A quadcopter's satellite receiver and compass must sit at least 95 mm above the hull, away from the battery leads, on a slim stem. Taking the centre of the foot's underside as datum, the hull offers a flat 22 mm boss with an 8.3 mm hole and a slot 4.2 mm wide and 3.3 deep, from 7 to 11.5 mm behind centre, which gives the heading. A threaded stud enters the foot with a flange 14 mm across and 1.5 thick and a 7.8 mm neck reaching 14 mm up; a 5 x 3 mm carbon tube, 106 long, stands in it from 2 mm up. On top go a 46 mm round receiver with a flat 20 mm from its centre, and a 67 mm cover with four 2.2 mm screws on a 58 mm circle. It must take a 30 N sideways knock at the cover, outdoors. We need 40 a year.

Stem and dish are one piece, sintered in PA12, because 40 a year pays for no mould and the curved stem needs no support. The stem narrows to 6.8 mm about 72 mm up. Solid nylon of that shape would bend more than 20 mm under 30 N; with the carbon tube bonded in a 5.2 mm bore it bends about 3 mm. That bore leaves 0.8 mm of nylon at the neck, which is enough as the tube carries the bending.

The foot spreads to 21 mm on the boss and is recessed for the stud's flange and neck with 0.1 mm for glue. A tongue 4 mm wide and 3 deep enters the hull's slot, and a rib 2 mm high on the dish meets the receiver's flat, so the compass can go on only one way. The dish is 67 mm across and 2.5 thick, its top 108.5 mm above the hull. Its screw holes are spot-faced from below.

CAD program (CadQuery, mm):

```python
"""Mast."""

import math
import cadquery as cq

GLUE = 0.1  # bond line


def circle_of(radius, count, start=0):
    return [(radius * math.cos(a), radius * math.sin(a)) for k in range(count) for a in [math.radians(start + 360 * k / count)]]


MAST_H = 106
MAST_FOOT = 10.5
MAST_CORE = (3, 5)
DISH_SPOT = 0.6
MAST_KEY = (2, (7.3, 10), 3)
COMPASS_FLAT = 20
DISH_D = 67
DISH_T = 2.5
DISH_SCREWS = circle_of(29, 4, 45)
MAST_STUD = [(1.6, -15), (4, -15, 0.7), (4, -2), (3.2, -2), (3.2, 0), (7, 0), (7, 1.5, 0.3), (3.9, 1.5), (3.9, 14, 0.3), (2.6, 14), (2.6, 2), (1.6, 2)]  # its flange takes the pull of the nut


def drill(points, z, d, depth):
    return cq.Workplane("XY", origin=(0, 0, z)).pushPoints(points).circle(d / 2).extrude(depth)


def block(x, y, z):
    """A box between two values on each axis."""
    size = [max(v) - min(v) for v in (x, y, z)]
    return cq.Workplane("XY").box(*size, centered=False).translate((min(x), min(y), min(z)))


def both(v):
    return -v, v


mast = (
    cq.Workplane("XZ")
    .moveTo(MAST_FOOT, 0)
    .bezier([(MAST_FOOT, 2), (6, 4), (5.8, 10)], includeCurrent=True)
    .lineTo(5.3, 10.5)
    .bezier([(5.2, 22), (2.1, 55), (4, MAST_H)], includeCurrent=True)
    .lineTo(DISH_D / 2 - 1, MAST_H)
    .lineTo(DISH_D / 2, MAST_H + 1)
    .lineTo(DISH_D / 2, MAST_H + DISH_T)
    .lineTo(0, MAST_H + DISH_T)
    .lineTo(0, 0)
    .close()
    .revolve(360, (0, 0), (0, 1))
    .union(block(both(MAST_KEY[0]), MAST_KEY[1], (-MAST_KEY[2], 0)))
    .union(block((-COMPASS_FLAT - GLUE, -COMPASS_FLAT - 1.5), both(9), (MAST_H + DISH_T, MAST_H + DISH_T + 2)))
    .cut(drill([(0, 0)], 0, MAST_CORE[1] + 2 * GLUE, MAST_H + DISH_T))
)
for radius, height, *_ in (MAST_STUD[6], MAST_STUD[8]):
    mast = mast.cut(drill([(0, 0)], 0, 2 * (radius + GLUE), height + GLUE))
mast = mast.cut(drill(DISH_SCREWS, MAST_H, 2.5, DISH_T))
mast = mast.cut(drill(DISH_SCREWS, MAST_H, 4.6, DISH_SPOT))

result = mast
```
